A pipetting probe strips its used tip with a plastic sleeve that slides on it. The sleeve alone could push the tip off, but it is too wide inside to stop against the step on the probe, so it needs an end piece.

Datum: the rim of a seated tip, an annulus from 5.8 to 7.8 mm. The probe inside is 4.8 mm across up to 15 mm above the datum, where it steps out to 5.9. The end piece must meet that step when a tip is pushed home, as this sets the tip's depth. The acetal sleeve, 8 mm outside and 6 inside, ends 11 mm above the datum and must carry the piece with it.

Probes stand 9 mm apart. Pushing on a tip takes up to 40 N, stripping 22. It gets wet. Eight a machine make 1,600 a year.

The collar is a small stepped ring that hands force from tip to probe one way and from sleeve to tip the other. Its lower part is 8 mm across, like the sleeve, covers the tip's whole rim and leaves 1 mm to the next probe. The bore is 4.9 mm, 0.1 over the probe.

Above 11 mm a spigot of 6.06 mm presses into the sleeve's 6 mm bore, with a small lead-in. It is 4 mm long, so its end meets the probe's step at 15 mm. That contact is a ring from 4.9 to 5.76 mm, 7.2 mm², and 40 N gives 5.6 MPa.

The spigot's wall is only 0.6 mm. In acetal it would give way under the press fit, so I use stainless steel, which also stands the wet. It is turned, reamed and parted off bar. The length from rim to spigot end is the size to hold.

The model, in FreeCAD:

```python
"""Collar."""

import FreeCAD as App
import Part
from FreeCAD import Vector

SLEEVE_D = 8
COLLAR_BORE = 4.9
COLLAR = 11
COLLAR_SPIGOT = (6.06, 4)


def turned(profile):
    """A body of revolution about z, from (diameter, z) corners."""
    points = [Vector(d / 2, 0, z) for d, z in profile]
    face = Part.Face(Part.makePolygon(points + points[:1]))
    return face.revolve(Vector(0, 0, 0), Vector(0, 0, 1), 360)


def make_collar():
    d, spigot = COLLAR_SPIGOT
    return turned([
        (COLLAR_BORE, 0),
        (SLEEVE_D, 0),
        (SLEEVE_D, COLLAR),
        (d, COLLAR),
        (d, COLLAR + spigot - 0.4),
        (d - 0.3, COLLAR + spigot),
        (COLLAR_BORE, COLLAR + spigot),
    ])


result = make_collar()
Part.show(result)
```
